The tail of a spraying drone needs a lower shell that closes it against spray and mud from below. It hangs on a cross beam whose underside slopes 12° down to the tail and has two M4 threads, 70 mm either side of the middle; the point between them is the datum. The beam is 25 mm wide; its back face, 12.5 mm behind the threads and square to the underside, closes the shell's front. The skids' sockets lie against the underside from 84.5 mm out on each side. A hose tee, 28 mm wide, is fixed to the beam there and must stay free. An upper cover meets the shell in a level plane 67 mm above the datum. The cover's edge runs through points 107.5 mm behind the datum on the centre line, 89.5 mm behind at 105 mm out, and 49.5 mm behind at 158 mm out. Its four 2.9 mm tapping screws come down 88.5 mm behind at ±52 mm, and 62.5 mm behind at ±124 mm. Apart from its own weight it carries only the cover's edge. We need 1,500 a year.

A shell in the open, washed daily and carrying almost nothing, wants a light plastic that stands sunlight. ASA does, coloured in the melt, so no paint is needed. Injection moulding forms the screw bosses with the shell; a thermoformed one would need them added.

The wall is 2.2 mm. Flat facets rise from the floor to the cover's edge and lean outward all the way, so the shell leaves a simple two-part mould. The floor follows the beam's slope and then climbs to the tail. Where the two slopes meet, 28.5 mm behind the datum, a closed floor would hold wash water up to 3.4 mm deep before it reached the gap at the beam. A 6 mm upright hole through the floor at that line, in the middle, drains it; the mould forms it.

A tab, 164 mm wide and as thick as the wall, runs forward under the beam for the two M4 screws. It has a 34 mm gap in the middle, which gives the tee 3 mm on each side. The screw holes are square to the sloping tab and not to the mould's opening, so they are drilled afterwards. Four round bosses reach up to the joint, with 2.35 mm pilot holes 9 mm deep.

The model, in build123d:

```python
"""Tail pan. The lower tail shell.
Drawn in the aircraft's coordinates: x points to the tail, y to the right, z up. The brief's datum is at (250.5, 0, 385.1)."""

import functools
import math
from collections import namedtuple
from build123d import *

CENTRE_Z, FRAME_SLOPE = 469, 12
BEAM_W = 25
BEAM_H = 60
CROSS_X = 262.5
FRAME_END = CROSS_X + BEAM_W / 2
BEAM_TOP = BEAM_H / 2
SHELL_SCREW_Y = 70
SHELL_WALL = 2.2
TAIL_SEAM = 452
TAIL_SCREWS = ((339, 52), (313, 124))
TAIL_RIM = [(358, 0, TAIL_SEAM), (340, 105, TAIL_SEAM), (300, 158, TAIL_SEAM)]
TAIL_PAN = [(TAIL_RIM[0], TAIL_RIM[1], (345, 0, 405)), (TAIL_RIM[1], TAIL_RIM[2], (327, 98, 405)), (TAIL_RIM[2], (276, 142, 452), (290, 138, 405)),
            ((345, 0, 412), (345, 100, 412), (280, 0, 377))]
PITCH = {3: 0.5, 4: 0.7, 5: 0.8, 6: 1, 8: 1.25, 10: 1}
Z = Vector(0, 0, 1)
FRAME = Pos(0, 0, CENTRE_Z) * Rot(0, FRAME_SLOPE, 0)
Hole = namedtuple("Hole", "at along d depth tap sink ream", defaults=(0, 0, False))


def point(place, *at):
    return (place * Pos(*at)).position


def way(place, *along):
    return point(place, *along) - place.position


def both_sides(spots):
    return [(x, side * y) for x, y in spots for side in (-1, 1)]


def rod(at, along, d, length, draft=0):
    """A round pin that narrows by its draft on the way from at."""
    plane = Plane(Vector(at), z_dir=Vector(along))
    return Solid.make_cone(d / 2, d / 2 - length * math.tan(math.radians(draft)), length, plane) if draft else Solid.make_cylinder(d / 2, length, plane)


def outline(corners, plane=Plane.XY):
    """A flat face through corners (u, v) or (u, v, radius)."""
    if sum(a[0] * b[1] - a[1] * b[0] for a, b in zip(corners, [*corners[1:], corners[0]])) < 0:
        corners = corners[::-1]
    spots, edges, ends = [Vector(c[0], c[1]) for c in corners], [], []
    for k, c in enumerate(corners):
        a, b = (spots[k - 1] - spots[k]).normalized(), (spots[(k + 1) % len(spots)] - spots[k]).normalized()
        r, half = c[2] if len(c) > 2 else 0, math.radians(a.get_angle(b)) / 2
        ends.append((spots[k] + a * r / math.tan(half), spots[k] + (a + b).normalized() * (r / math.sin(half) - r), spots[k] + b * r / math.tan(half)) if r else (spots[k],) * 3)
    for k, (start, middle, end) in enumerate(ends):
        if (end - start).length > 1e-6:
            edges.append(Edge.make_three_point_arc(start, middle, end))
        if (ends[(k + 1) % len(ends)][0] - end).length > 1e-6:
            edges.append(Edge.make_line(end, ends[(k + 1) % len(ends)][0]))
    return plane * Face(Wire(edges))


def rounded(x0, x1, y0, y1, r=0):
    return [(x0, y0, r), (x1, y0, r), (x1, y1, r), (x0, y1, r)]


def drafted(face, along, length, draft=1):
    """The face drawn out along a direction, narrowing by its draft; a negative draft widens it."""
    along = Vector(along).normalized()
    face = face if face.normal_at().dot(along) > 0 else -face
    return Solid.extrude_taper(face, along * length, draft) if draft else Solid.extrude(face, along * length)


def tapered(corners, z0, z1, draft=1):
    return drafted(outline(corners, Plane.XY.offset(z0)), (0, 0, z1 - z0), abs(z1 - z0), draft)


def turned(profile, axis=Axis.Z):
    """A body of revolution from (radius, place along the axis)."""
    return Solid.revolve(outline(profile, Plane.XZ) if axis == Axis.Z else outline([(p[1], p[0], *p[2:]) for p in profile]), 360, axis)


def facet_plane(corners, inside):
    a, b, c = map(Vector, corners)
    normal = (b - a).cross(c - a).normalized()
    return Plane(a, z_dir=normal if normal.dot(a - Vector(inside)) > 0 else -normal)


def faceted(facets, inside, inset=0, mirrored=True, reach=330):
    """The convex body round the point inside, bounded by the facets moved in by inset."""
    body, seen = Solid.make_box(2 * reach, 2 * reach, 2 * reach, Plane(Vector(inside) - Vector(reach, reach, reach))), []
    for corners in [*facets, *([[(x, -y, z) for x, y, z in f] for f in facets] if mirrored else [])]:
        plane = facet_plane(corners, inside).offset(-inset)
        if not any((plane.z_dir - p.z_dir).length < 1e-6 and abs((plane.origin - p.origin).dot(p.z_dir)) < 1e-6 for p in seen):
            seen.append(plane)
            body = body.split(plane, Keep.BOTTOM)
    return body.solid()


def frame_facet(*corners):
    return [tuple(point(FRAME, *c)) for c in corners]


def core_d(hole):
    return round(hole.d - PITCH[hole.d] + 0.025, 1) if hole.tap else hole.d


def drill(holes):
    """Cuts the holes, each with its drill's point, thread and countersink, from the piece that is being built."""
    cuts = []
    for h in holes:
        r, mouth = core_d(h) / 2, [(h.sink / 2 + 1, 1), (h.d / 2, -(h.sink - h.d) / 2)] if h.sink else [(h.d / 2, 1)]
        thread = [(h.d / 2, -h.tap), (r, -h.tap)] if h.tap else []
        cuts.append(Plane(Vector(h.at), z_dir=-Vector(h.along)).location * turned([(0, 1), *mouth, *thread, (r, -h.depth), (0, -h.depth - 0.6 * r)]))
    for cut in cuts:
        add(cut, mode=Mode.SUBTRACT)


PAN_IN = (300, 0, 430)
PAN_FLOOR = frame_facet(*[(x, y, -BEAM_TOP - SHELL_WALL) for x, y in ((250, 0), (250, 50), (300, 0))])
PAN_TAB_W, PAN_TAB_FROM, PAN_FRONT = 2 * SHELL_SCREW_Y + 24, CROSS_X - 10, FRAME_END + 0.3
DRAIN_X, DRAIN_D = 279, 6  # at the floor's lowest line, where its two slopes meet


def screw_bosses(spots, top, body, d=5.8):
    """Bosses for 2.9 mm thread-forming screws, from top down to the wall."""
    return [rod((x, y, top), -Z, d, 70, -0.55) & body for x, y in both_sides(spots)]


def pilots(spots, top, depth):
    return [rod((x, y, top), -Z, 2.35, depth) for x, y in both_sides(spots)]


@functools.cache
def pan_body(inset=0):
    return faceted([*TAIL_PAN, PAN_FLOOR], PAN_IN, inset)


def pan_holes():
    return [Hole(point(FRAME, CROSS_X, side * SHELL_SCREW_Y, -BEAM_TOP), way(FRAME, 0, 0, -1), 4.5, SHELL_WALL + 1) for side in (-1, 1)]


TEE_ARM = 14
blank = False

with BuildPart() as pan:
    add(pan_body())
    add(pan_body(SHELL_WALL), mode=Mode.SUBTRACT)
    split(bisect_by=Plane.XY.offset(TAIL_SEAM), keep=Keep.BOTTOM)
    split(bisect_by=Plane(FRAME * Plane.YZ.offset(PAN_FRONT).location), keep=Keep.TOP)
    add(FRAME * tapered(rounded(PAN_TAB_FROM, FRAME_END + 4, -PAN_TAB_W / 2, PAN_TAB_W / 2, 2), -BEAM_TOP, -BEAM_TOP - SHELL_WALL, 0))
    add(FRAME * tapered(rounded(PAN_TAB_FROM - 5, CROSS_X + 8, -TEE_ARM - 3, TEE_ARM + 3, 3), -BEAM_TOP, -BEAM_TOP - SHELL_WALL, 0), mode=Mode.SUBTRACT)
    add(screw_bosses(TAIL_SCREWS, TAIL_SEAM, pan_body(1)))
    add(pilots(TAIL_SCREWS, TAIL_SEAM, 9), mode=Mode.SUBTRACT)
    add(rod((DRAIN_X, 0, TAIL_SEAM), -Z, DRAIN_D, 80), mode=Mode.SUBTRACT)  # drain for wash water
    if not blank:
        drill(pan_holes())

result = pan.part
```
